- One of two side plates that hold a light crane arm's rail to its pivot post.
- Datum: x = 0 on the pivot axis, z = 0 at the rail's underside.
- The post is 60 mm square with 8 mm corner radii; the plate is welded to its side, with a gap of 0.15 mm that the rail needs too.
- The rail is 60 mm wide and 85 mm deep, and starts at x = 31 mm. Its sides are flat only above z = 22 mm.
- Bolts through plate and rail: M16 at (123, 57), M8 at (50, 62) and (196, 68) mm.
- At the end of the swing a 50 mm rubber bumper, centred at (165, 45) mm, meets the plate's outer face.
- The pair must carry 310 Nm at the post, should the arm's stay be slack.
- 80 a year.

The 310 Nm sets the section. Two plates 60 mm high and 6 mm thick have 7,200 mm3 at the post's edge, which gives 43 MPa, comfortable for S235.

In height the plate runs from 25 to 85 mm. Its top is level with the rail's, and its lower edge stays 3 mm above the point where the rail's flat side ends. In length it runs from x = -22 to 218 mm. The rear 52 mm overlap the post for welding, and 44 mm of them lie on its flat side; the front passes the last bolt and backs the full width of the bumper, whose lowest 5 mm hang below the plate.

The 17 mm hole lies within 2 mm of the plate's mid-height, where it costs little bending strength. The M8 holes are 9 mm.

Outline and holes are laser cut together, and the corners have a 4 mm radius. One flat shape serves both sides. It is painted after welding, which is done over a 60.3 mm gauge so that the rail still slides in between the pair.

CAD program (CadQuery, mm):

```python
"""Shoe cheek, drawn flat: y is the brief's z, and the thickness runs along z."""

import cadquery as cq

ARM_HEIGHT = 85
SHOE_REAR, SHOE_FRONT, SHOE_HEIGHT, SHOE_T = -22, 218, 60, 6
SHOE_BOLT, SHOE_SCREWS = (123, 57), [(50, 62), (196, 68)]  # along the arm, above the rail's underside

result = (
    cq.Workplane("XY")
    .moveTo((SHOE_REAR + SHOE_FRONT) / 2, ARM_HEIGHT - SHOE_HEIGHT / 2)
    .rect(SHOE_FRONT - SHOE_REAR, SHOE_HEIGHT)
    .extrude(SHOE_T)
    .edges("|Z")
    .fillet(4)
    .cut(cq.Workplane("XY").pushPoints([SHOE_BOLT]).circle(8.5).extrude(SHOE_T))
    .cut(cq.Workplane("XY").pushPoints(SHOE_SCREWS).circle(4.5).extrude(SHOE_T))
)
```
